A benchtop welding positioner stands on two parallel feet, 800 a year, and each carries one upright side plate. Measured from the foot's rear tip, the plate stands on top from 46 to 249 mm; it is 5 mm thick, with 13 mm ribs on its outer side, and its inner face is 2 mm in from the foot's inner side. Bench pads 50 mm long and 34 mm wide sit underneath, centred at 27 and 458 mm, and when the machine is close to tipping up to 700 N pushes up at the front pad's far edge, at 483 mm, amid spatter and rough handling.

The front end is a cantilever: 700 N acts 234 mm ahead of the plate, which is 164 Nm. Square tube in S235, 40 x 40 x 2 mm, has a section modulus of about 3,540 mm³, so the stress is 46 MPa. That leaves plenty for drops.

The 40 mm width takes plate and ribs (18 mm together) and the 34 mm pads. With the plate 2 mm in from the side, its load comes down right beside the tube's 2 mm inner wall instead of in the middle of the thin top.

The tube is sawn to 485 mm along the bottom, which covers both pads. Both ends are mitred at 45°, so the top is 405 mm long and still runs past the plate at each end. The mitres are the only cuts; everything else is welded on, with no holes to drill.

The part in CadQuery (millimetres):

```python
"""Foot, centred on the origin: x runs forward and y up, so the rear tip is at x = -242.5.

FOOT_REAR and FOOT_FRONT give the tips' places from the machine's tilt axis and serve only for the length.
"""

import cadquery as cq

FOOT_REAR = -293
FOOT_FRONT = 192
FOOT_SIDE, FOOT_WALL, FOOT_R = 40, 2, 3
FOOT_LENGTH = FOOT_FRONT - FOOT_REAR

bore_side = FOOT_SIDE - 2 * FOOT_WALL
bore = cq.Workplane().box(FOOT_LENGTH, bore_side, bore_side).edges("|X").fillet(FOOT_R - FOOT_WALL)
tube = cq.Workplane().box(FOOT_LENGTH, FOOT_SIDE, FOOT_SIDE).edges("|X").fillet(FOOT_R).cut(bore)

# side view with 45 degree ends, 1 mm clear of the tube below and above
half_length, half_height = FOOT_LENGTH / 2 + 1, FOOT_SIDE / 2 + 1
half_top = half_length - 2 * half_height
profile = (
    cq.Workplane("XY")
    .polyline([
        (-half_length, -half_height),
        (half_length, -half_height),
        (half_top, half_height),
        (-half_top, half_height),
    ])
    .close()
    .extrude(FOOT_SIDE, both=True)
)

result = tube.intersect(profile)
```
